In a robot's wrist this part turns a tool plate through 90° about a 12 mm pivot pin, held in bearings in two cheeks 36 mm apart. An air cylinder drives it with up to 394 N through a yoke, 16 mm wide and midway between the cheeks, whose slot takes an 8 mm pin, 24 mm long, 30 mm from the pivot; that pin swings from 45° below the pivot's level to 45° above, behind it. The tool plate seats 22 mm in front of the pivot and brings four M5 screws at 20 × 14 mm. The yoke stays 16 mm behind the pivot, fixed parts lie 48 mm from it, and 150 are needed a year.

The crank has to be wide at the pivot and the plate, but leave the middle free where the yoke works. So it is a 35 mm wide body with a single lug, 9 mm thick, beside the yoke. It has 0.5 mm of play to yoke and cheek.

The body is rounded to 13 mm about the pivot, 3 mm clear of the yoke. Its flat front, 35 × 26 mm, takes the tool plate and four blind M5 threads.

Both pins are pressed into reamed holes 0.02 mm under size. The 8 mm pin stands out on one side only. Its bending is about 394 × 7.75 = 3.1 Nm, or 61 MPa, and the lug's bore sees some 50 MPa at its edge, which 6061-T6 bears easily. The lug ends under 40 mm from the pivot, inside the free radius.

It is milled from plate in two set-ups, with the cross holes drilled in a jig.

CAD program (CadQuery, mm):

```python
"""Crank."""

import math
import cadquery as cq

LEAD_IN = 0.5
DOWEL_PRESS = 0.02  # a hole that holds an m6 dowel is reamed this much under size
WRIST_BORE = 12  # bearing 6901
WRIST_W = 36
CRANK_R = 30
CRANK_SEAT = 22
CRANK_PIN = CRANK_R * math.sin(math.radians(45))

YOKE_HALF = 8
SCREW_D, SCREW_PITCH = 5, 0.8
TAP_DRILL = 4.2
TAP_DEPTH = 11

half, r, tip = WRIST_W / 2 - 0.5, 13, CRANK_PIN + 12
wrist_bore = WRIST_BORE - DOWEL_PRESS
pin_bore = 8 - DOWEL_PRESS

hub = (
    cq.Workplane("YZ")
    .moveTo(-CRANK_SEAT, -r)
    .lineTo(0, -r)
    .threePointArc((r, 0), (0, r))
    .lineTo(-CRANK_SEAT, r)
    .close()
    .extrude(half, both=True)
)

arm = (
    cq.Workplane("YZ", origin=(-half, 0, 0))
    .polyline([(-CRANK_SEAT, -r), (CRANK_PIN, -tip), (tip, -CRANK_PIN), (r, r), (-CRANK_SEAT, r)])
    .close()
    .extrude(half - YOKE_HALF - 0.5)
    .edges("|X").edges(">Z").edges(">Y").fillet(r)
    .edges(">Y or <Z").fillet(8)
)

crank = (
    hub.union(arm)
    .copyWorkplane(cq.Workplane("YZ", origin=(half, 0, 0)))
    .pushPoints([(0, 0)])
    .cskHole(wrist_bore, wrist_bore + 2 * LEAD_IN, 90)
    .copyWorkplane(cq.Workplane("YZ", origin=(-YOKE_HALF - 0.5, 0, 0)))
    .pushPoints([(CRANK_PIN, -CRANK_PIN)])
    .cskHole(pin_bore, pin_bore + 2 * LEAD_IN, 90)
)

# Tapped to depth, and drilled three pitches further.
crank = (
    crank.copyWorkplane(cq.Workplane("XZ", origin=(0, -CRANK_SEAT, 0)))
    .rarray(20, 14, 2, 2)
    .hole(SCREW_D, TAP_DEPTH)
    .copyWorkplane(cq.Workplane("XZ", origin=(0, -CRANK_SEAT, 0)))
    .rarray(20, 14, 2, 2)
    .hole(TAP_DRILL, TAP_DEPTH + 3 * SCREW_PITCH)
)

result = crank
```
